On the right forearm of a powered lifting suit, a guard runs round the outer face near the hand and takes the knocks there. The forearm is a flat 15 mm plate. With x from the elbow along the arm and y to the front, it has M5 threads at (260, 17), (284, 17), (260, -45), (284, -45) and (111, -24). The guard should stand out past the plate's lower edge as far as x = 370, but stay clear of a load hook that begins at x = 380, above y = 20. A cover passes over part of it and leaves 17 mm of height above the plate. Ten are needed each year, for indoor use.

A single bent bar does the job without joints: 16 mm round 6061, which just passes under the cover. It starts at the upper pair of screws, runs toward the hand, turns back round the hand end and returns past the lower pair to the single screw near the elbow.

Two bends are square, at a centreline radius of 24 mm. Only 62 mm lies between the two runs, so the bends leave 14 mm of straight bar between them. The outer fibre stretches by 8/24, or 33%. The alloy breaks at some 12 to 17% when hard, and at 25 to 30% even when soft. The bar is therefore bent hot, at about 370 °C, where it stretches by well over 60%, and brought to T6 afterwards.

The bar lies directly on the plate. Five M5 countersunk screws pass through it, with their heads level with its crown. Screws 25 mm long leave 9 mm of thread in the plate. The holes are drilled after the heat treatment, whose quench can warp the bar, so that they match the plate.

CAD program (CadQuery, mm):

```python
"""Hand loop right. x and y are those of the plate; z = 0 is the middle of the bar, 8 mm above the plate's outer face."""

import cadquery as cq

CLEAR = {3: 3.4, 4: 4.5, 5: 5.5, 6: 6.6, 8: 9}
SUNK_HEAD = {4: (8.96, 2.48, 2.5), 5: (11.2, 3.1, 3), 8: (17.92, 4.96, 5)}
HAND_LOOP_D, HAND_LOOP_R, HAND_LOOP_TAIL = 16, 24, (111, -24)  # the bar, the centreline radius of its bends, the screw near the elbow
HAND_LOOP = [(248, 17), (372, 17), (372, -45), (228, -45), (100, -22)]
HAND_LOOP_BOLTS = [(x, y) for x in (260, 284) for y in (HAND_LOOP[0][1], HAND_LOOP[2][1])] + [HAND_LOOP_TAIL]


def route(points, radius):
    """The centre line of a bent bar or tube."""
    return cq.Wire.makePolygon([cq.Vector(*p) for p in points]).fillet(radius)


def make_hand_loop_right():
    path = route(HAND_LOOP, HAND_LOOP_R)
    return (
        cq.Workplane("YZ", origin=(*HAND_LOOP[0], 0))
        .circle(HAND_LOOP_D / 2)
        .sweep(path)
        .copyWorkplane(cq.Workplane("XY", origin=(0, 0, HAND_LOOP_D / 2)))
        .pushPoints(HAND_LOOP_BOLTS)
        .cskHole(CLEAR[5], SUNK_HEAD[5][0], 90)
    )


result = make_hand_loop_right()
```
